An air-cooled condenser has flat aluminium tubes, 20 mm deep in the air's direction, stacked with 8 mm gaps. Each gap, and the two outer ones under the end plates, takes one layer of heat-transfer surface: 21 layers a unit, 21,000 a year.

Between the headers at the tube ends there is 156 mm. Each layer has to pass 50 W to the air with the tubes about 22 K above the incoming air, of which each layer gets about 12 m³/h from a small axial fan. The whole core is joined in one furnace cycle at about 600 °C, by filler clad on the tubes and end plates. It is later dipped in a 20 µm coating. Lab dust collects on the front and is brushed off every few months.

The air warms by 13 K, so it averages 15 K below the tubes. Fifty watts then needs about 0.045 m² a layer at 75 W/m²K. A folded strip gives that: 141 walls, 8 mm high and 20 mm deep, count on both sides for 0.045 m².

The strip is 0.1 mm 3003, which stays solid while the cladding melts. It is folded on a fin machine to a 1.1 mm pitch, 154.1 mm long, so it drops between the headers with about 1 mm to spare at each end. The crests are flat and lie on the tubes, where the filler can wet them. Heat travels 4 mm up a wall from the nearer tube, 8 mm in the outer layers, so thin strip is enough.

The gaps are 1 mm, or 0.96 mm after coating, and air passes at about 3 m/s. The walls are plain, without louvres, which leaves less for dust to catch on.

The model, in build123d:

```python
"""Fin."""

from build123d import *

TUBE_PITCH = 10
FLAT_TUBE = (20, 2)
FIN_T, FIN_PITCH, FIN_WALLS, FIN_H = 0.1, 1.1, 141, TUBE_PITCH - FLAT_TUBE[1]  # 1 m2 sheds 1050 W at 22 K over the room
CORE_X = (FIN_WALLS - 1) * FIN_PITCH / 2
CUT = Mode.SUBTRACT

with BuildPart() as p:
    with BuildSketch(Plane.XZ):
        with Locations((CORE_X, FIN_H / 2)):
            Rectangle(2 * CORE_X + FIN_T, FIN_H)
        with Locations(*[((i + 0.5) * FIN_PITCH, FIN_H / 2 + (FIN_T if i % 2 else -FIN_T)) for i in range(FIN_WALLS - 1)]):
            Rectangle(FIN_PITCH - FIN_T, FIN_H, mode=CUT)
    extrude(amount=-FLAT_TUBE[0])

result = p.part
```
